A turning spindle runs in two 6805 bearings, 25 × 37 × 7 mm, in a bored carriage. Something must hold their outer rings down.

- The upper outer ring stands 0.3 mm above the carriage's top face.
- The spindle's shoulder, 28.5 mm in diameter, rises through the middle and turns with the inner ring. Neither may be touched.
- A flange 54 mm in diameter turns 6 mm above the carriage's top face.
- The carriage has four M3 threads at the corners of a 38 mm square round the axis.
- The flat face ends 26 mm from the axis on one side, and a switch's nut starts 26.5 mm away on another.
- If the tool snags, the spindle pulls up with about 180 N.
- Make 40 a year.

Height is what is scarce. The plate starts 0.3 mm up on the ring and is 3 mm thick, and M3 button heads add 1.65 mm. That makes 4.95 mm and leaves 1 mm under the turning flange. Ordinary cap heads are 3 mm high and would strike it.

The plate is 50 mm square with 6 mm corners, so it keeps at least 1 mm from the step and from the switch's nut. Its 34 mm hole clears the shoulder by 2.75 mm all round and still covers the ring's outer 1.5 mm. Because the ring stands proud, the screws clamp the ring and not the carriage.

At 180 N each screw takes 45 N about 9 mm from the ring. The plate is weakest beside the hole, where 8 mm is left on either side. Across that section two screws pull about 6.5 mm further out than the ring pushes: 2 × 45 × 6.5 = 585 N mm on a section modulus of 24 mm³, or roughly 25 MPa. Tightening bends it far more, as its corners stand 0.3 mm clear of the carriage: at the usual 1 N m an M3 screw pulls with about 1,700 N. That would give some 900 MPa if the corners did not come down on the carriage first, and 6061-T6 yields at about 275. So the screws are tightened to only 0.15 N m, with thread locker. That is about 250 N each and 140 MPa, and still over five times the 45 N. A flat blank of 6061-T6 is then enough, laser-cut with all its holes.

CAD program (build123d, mm):

```python
"""Spindle cap. z = 0 is its underside, which lies on the bearing's outer ring, 0.3 above the carriage's top face."""

from dataclasses import dataclass
from math import ceil
from build123d import *

UP = (0, 0, 1)
HERE = Location()
ON_BASE = (Align.CENTER, Align.CENTER, Align.MIN)
BOTH = (-1, 1)
PITCH = {2: 0.4, 2.5: 0.45, 3: 0.5, 4: 0.7, 5: 0.8, 6: 1, 8: 1.25, 12: 1.75}
CLEARANCE = {2: 2.4, 2.5: 2.9, 3: 3.4, 3.5: 4, 4: 4.5, 5: 5.5, 6: 6.6, 8: 9}
COUNTERBORE = {2: 4.3, 2.5: 5.5, 3: 6.5, 4: 8, 5: 9.5, 6: 11}
BUTTON = "ISO7380"
SUNK = "ISO10642"
SUNK_HEAD = 2.24  # across the countersink of a SUNK screw, in diameters
PROUD = 0.3  # outer rings stand so far out of their seat, so that the cap clamps them


def spots(way, points):
    """Places on a face whose outward normal is way."""
    return [Plane(origin=point, z_dir=way).location for point in points]


def grid(xs, ys, zs):
    return [(x, y, z) for x in xs for y in ys for z in zs]


def about(middle, half):
    return middle - half, middle + half


def deeper(places, depth):
    return [place * Pos(0, 0, -depth) for place in places]


def within(origin, places):
    """The same places, seen from a piece that stands at origin."""
    return [origin.inverse() * place for place in places]


def point(place, x=0, y=0, z=0):
    return [round(v, 3) for v in (place * Pos(x, y, z)).position]


def way_of(place, way=UP):
    return [round(v, 5) for v in (place * Pos(way)).position - place.position]


def hole(places, d, depth):
    with Locations(*deeper(places, depth)):
        Cylinder(d / 2, depth, align=ON_BASE, mode=Mode.SUBTRACT)


def countersink(places, d, depth):
    with Locations(*deeper(places, depth)):
        Cone(d / 2 - depth, d / 2, depth, align=ON_BASE, mode=Mode.SUBTRACT)


def tapped(places, size, depth):
    """A blind thread; its core hole goes three pitches further."""
    hole(places, size, depth)
    hole(places, round(size - PITCH[size], 2), depth + 3 * PITCH[size])


@dataclass
class Screws:
    """A pattern of like screws. Its holes, threads, copies and assembly steps all follow from it."""

    name: str
    kind: str
    size: float
    length: float
    pattern: list  # on the outer face of what they hold
    grip: float  # from that face to the thread
    sunk: float = 0  # depth of the counterbore
    frames: tuple = (HERE,)  # one for each unit that has the pattern
    deep: float = 0  # the thread's depth, where a bought unit has it

    def faces(self, unit=None):
        return [frame * spot for k, frame in enumerate(self.frames) if unit in (None, k) for spot in self.pattern]

    @property
    def places(self):
        return deeper(self.faces(), self.sunk)

    @property
    def depth(self):
        """Full thread: a pitch and a half past the tip."""
        return self.deep or ceil(2 * (self.length + self.sunk - self.grip + 1.5 * PITCH[self.size])) / 2

    def clear(self, origin, rim=0):
        """The holes in a piece that they pass through. rim: the chamfer on a counterbore that hands meet."""
        places = within(origin, self.faces())
        hole(places, CLEARANCE[self.size], self.grip)
        if self.sunk:
            hole(places, COUNTERBORE[self.size], self.sunk)
        if self.sunk and rim:
            countersink(places, COUNTERBORE[self.size] + 2 * rim, rim)
        if self.kind == SUNK:
            countersink(places, SUNK_HEAD * self.size, 0.62 * self.size)

    def tap(self, origin, through=0):
        """The threads in the piece that they go into."""
        places = deeper(within(origin, self.faces()), self.grip)
        if through:
            hole(places, self.size, through)
        else:
            tapped(places, self.size, self.depth)

    def threads(self, origin, first=0, count=None):
        """The same threads, listed for a bought unit."""
        places = deeper(within(origin, self.faces()[first:][:count or len(self.pattern)]), self.grip)
        return [thread(False, self.size, PITCH[self.size], place, self.depth) for place in places]

    def copies(self, unit=None):
        count = len(self.pattern)
        return [f"{self.name}-{k + 1}" for k in range(count * len(self.frames)) if unit in (None, k // count)]

    def steps(self, unit=None):
        ways = {}
        for copy, face in zip(self.copies(unit), self.faces(unit)):
            ways.setdefault(tuple(way_of(face)), []).append(copy)
        return [put(copies, way, self.length + self.sunk + 2) for way, copies in ways.items()]


def thread(male, d, pitch, place, length):
    return {"male": male, "d": d, "pitch": pitch, "from": point(place), "to": point(place, z=-length)}


def put(copies, way=UP, travel=60, path=None):
    return {"put": [copies] if isinstance(copies, str) else list(copies), **({"path": path} if path else {"from": list(way), "travel": travel})}


WORK_X, WORK_Y = 60, 305  # the spindle's axis, in the machine
ACTUATOR_Y = 57
LIFT = 20
LEVER_Z = 738
CLEVIS_REACH = 24
CLEVIS_OFFSET = 40
LEVER_ARM = (WORK_Y - CLEVIS_OFFSET - ACTUATOR_Y) / 2
AT_PIVOT = Pos(WORK_X, ACTUATOR_Y + LEVER_ARM, LEVER_Z)
AT_CLEVISES = [AT_PIVOT * Pos(0, side * LEVER_ARM, -side * LIFT / 2) for side in BOTH]
CARRIAGE_Z = AT_CLEVISES[1].position.Z + CLEVIS_REACH
CARRIAGE_H = 54
AT_CARRIAGE = Pos(WORK_X, WORK_Y, CARRIAGE_Z)
SPINDLE_CAP_T = 3
SPINDLE_CAP_W = 50
SPINDLE_LIP_D = 34
AT_SPINDLE = AT_CARRIAGE * Pos(0, 0, CARRIAGE_H)
AT_SPINDLE_CAP = AT_SPINDLE * Pos(0, 0, PROUD)
SPINDLE_CAP_SCREWS = Screws("Spindle cap screw", BUTTON, 3, 10, spots(UP, grid(*[about(0, 19)] * 2, [SPINDLE_CAP_T])), SPINDLE_CAP_T + PROUD, 0, [AT_SPINDLE_CAP])

with BuildPart() as part:
    with BuildSketch():
        RectangleRounded(SPINDLE_CAP_W, SPINDLE_CAP_W, 6)
        Circle(SPINDLE_LIP_D / 2, mode=Mode.SUBTRACT)
    extrude(amount=SPINDLE_CAP_T)
    SPINDLE_CAP_SCREWS.clear(AT_SPINDLE_CAP)

result = part.part
```
